This pin joins an air cylinder to the frame that it turns on a glass lifter. Measured from the back face of the cylinder's aluminium bracket, the bracket's 20 mm bore runs 23 mm one way and is crossed at its middle by a 5 mm spring pin; the other way, two 20 mm flanged bushes in the frame, each 16.5 mm long with its 1.5 mm flange at the outer end, lie between 2.5 and 71.5 mm. The cylinder pushes with up to 2.5 kN square to the pin, along a line 46 mm out on the bracket's side. An M10 bolt with a thick washer closes the far end. The joint swings slowly in a wet workshop; 300 a year.

The push acts beside the bushes, not between them, so bending decides the pin. At the middle of the first bush it is 2.5 kN x 57.5 mm = 144 N·m, and a 20 mm section has 0.78 cm³: 184 MPa. Normalised C45 of this thickness yields at about 305 MPa, a margin of 1.7.

The pin is turned, hardened where it runs, and ground. The bracket end is 20.05 mm, a press fit in the 20 mm bore, with a 5 mm cross hole as a second hold. The running end is 19.97 mm.

A 28 mm collar, 2.25 mm thick, stops the pressing and faces the first bush. The far end stands at 71.75 mm, so the washer tightens on the pin and leaves 0.25 mm at each flange. Undercuts of 2 mm beside the collar let the grinding wheel run out. The M10 thread is 22 mm deep.

The part in build123d (millimetres):

```python
"""Swivel pin. The collar's face toward the bracket on z = 0."""

from build123d import *

TILT_PIN_THREAD = 22
BIG_BUSH_FLANGE = 1.5
CRANK_Y = 160
SWIVEL_L = 66
SWIVEL_Y = 243
SWIVEL_BORE = 20
BRACKET_BACK = 46
LUG_D = 23
SWIVEL_PIN_D, SWIVEL_SEAT_D, SWIVEL_COLLAR_D, SWIVEL_PLAY, CROSS_PIN_D = SWIVEL_BORE - 0.03, SWIVEL_BORE + 0.05, 28, 0.25, 5
SWIVEL_COLLAR_T, SWIVEL_PIN_L = [SWIVEL_Y + s * (SWIVEL_L / 2 + BIG_BUSH_FLANGE + SWIVEL_PLAY) - CRANK_Y - BRACKET_BACK for s in (-1, 1)]
UP, DOWN = (Align.CENTER, Align.CENTER, Align.MIN), (Align.CENTER, Align.CENTER, Align.MAX)
X = Vector(1, 0, 0)
UNDERCUT_L = 2
SWIVEL_UNDERCUTS, SWIVEL_UNDERCUT_D = (-UNDERCUT_L, SWIVEL_COLLAR_T), SWIVEL_BORE - 0.6

with BuildPart() as pin:
    Cylinder(SWIVEL_SEAT_D / 2, LUG_D, align=DOWN)
    Cylinder(SWIVEL_COLLAR_D / 2, SWIVEL_COLLAR_T, align=UP)
    Cylinder(SWIVEL_PIN_D / 2, SWIVEL_PIN_L, align=UP)
    ends = pin.edges().filter_by(GeomType.CIRCLE).group_by(Axis.Z)
    chamfer(ends[0] + ends[-1], 1)
    with BuildSketch(Plane.XZ), Locations(*[(SWIVEL_UNDERCUT_D / 2, z) for z in SWIVEL_UNDERCUTS]):
        Rectangle(1, UNDERCUT_L, align=(Align.MIN, Align.MIN))
    revolve(axis=Axis.Z, mode=Mode.SUBTRACT)
    with Locations(Plane((0, 0, -LUG_D / 2), z_dir=X)):
        Hole(CROSS_PIN_D / 2)
    with Locations((0, 0, SWIVEL_PIN_L)):
        Cylinder(10 / 2, TILT_PIN_THREAD, align=DOWN, mode=Mode.SUBTRACT)  # M10
        Cylinder(8.5 / 2, TILT_PIN_THREAD + 5, align=DOWN, mode=Mode.SUBTRACT)

result = pin.part
```
